Design the piece that ends the knob's travel in a panel switch, 60° either side of OFF. A full hand puts 3 N m on the shaft, and none of it should reach the plastic wheel behind.

Datum: the shaft's axis, x horizontal. The shaft's end is an oblong, 5.6 x 4.4 with 0.4 corner radii, its long side along x at OFF. The piece slides on from behind, up to the shaft's flange.

It turns in a recess of radius 11.45 in a glass-filled nylon plate, with 1.75 mm of axial room. Two solid wedges, above and below, stand in the recess from radius 5.8 outward. Their flanks run parallel to the lines at ±60° through the axis, 2 mm from them. Keep the pressure on the nylon under 40 MPa. Yearly need: 100,000.

Two opposite arms share the load, so the shaft sees no side force. They are 4 mm wide, because the flanks lie 2 mm off the centre lines, and so meet them flat. Contact runs from about 5.6 to 10.2 mm from the axis, 7.9 on average. Each arm takes 3000 / (2 x 7.9) = 190 N.

At 1.5 mm thick, the pressure on the nylon is 190 / (4.6 x 1.5) = 28 MPa. Bending at the arm's root is 190 x 2.3 / (1.5 x 4² / 6) = 109 MPa, which is low for steel.

The bore is worked harder: the shaft's corners press on it with about 3000 / (2 x 2.4) = 625 N each. That is why the washer is blanked from spring steel. The hole has 0.075 mm of play a side, and the hub is Ø11. All outer corners are rounded to 0.75 mm, which suits the punch and spares the nylon.

The model, in FreeCAD:

```python
"""Stop washer."""

import math

import FreeCAD as App
import Part
from FreeCAD import Vector

SQUARE_PLAY = 0.15
SQUARE_R = 0.4
KEYED_END = (5.6, 4.4)  # oblong, so that star wheel and stop washer fit only in step
STOP_T, STOP_HUB, STOP_REACH, STOP_ARM = 1.5, 11, 11, 4


def upright_edges(shape):
    return [e for e in shape.Edges if e.BoundBox.ZLength > STOP_T / 2]


def shaft_hole(sides, play):
    x, y = sides[0] + play, sides[1] + play
    hole = Part.makeBox(x, y, STOP_T + 2, Vector(-x / 2, -y / 2, -1))
    return hole.makeFillet(SQUARE_R, upright_edges(hole))


# arm with rounded ends
y = STOP_ARM / 2
x = math.sqrt(STOP_REACH**2 - y**2)
outline = Part.Wire([
    Part.LineSegment(Vector(-x, -y, 0), Vector(x, -y, 0)).toShape(),
    Part.Arc(Vector(x, -y, 0), Vector(STOP_REACH, 0, 0), Vector(x, y, 0)).toShape(),
    Part.LineSegment(Vector(x, y, 0), Vector(-x, y, 0)).toShape(),
    Part.Arc(Vector(-x, y, 0), Vector(-STOP_REACH, 0, 0), Vector(-x, -y, 0)).toShape(),
])
arm = Part.Face(outline).extrude(Vector(0, 0, STOP_T))

washer = arm.fuse(Part.makeCylinder(STOP_HUB / 2, STOP_T)).removeSplitter()
washer = washer.makeFillet(STOP_T / 2, upright_edges(washer))
washer = washer.cut(shaft_hole(KEYED_END, SQUARE_PLAY))

result = washer
Part.show(result)
```
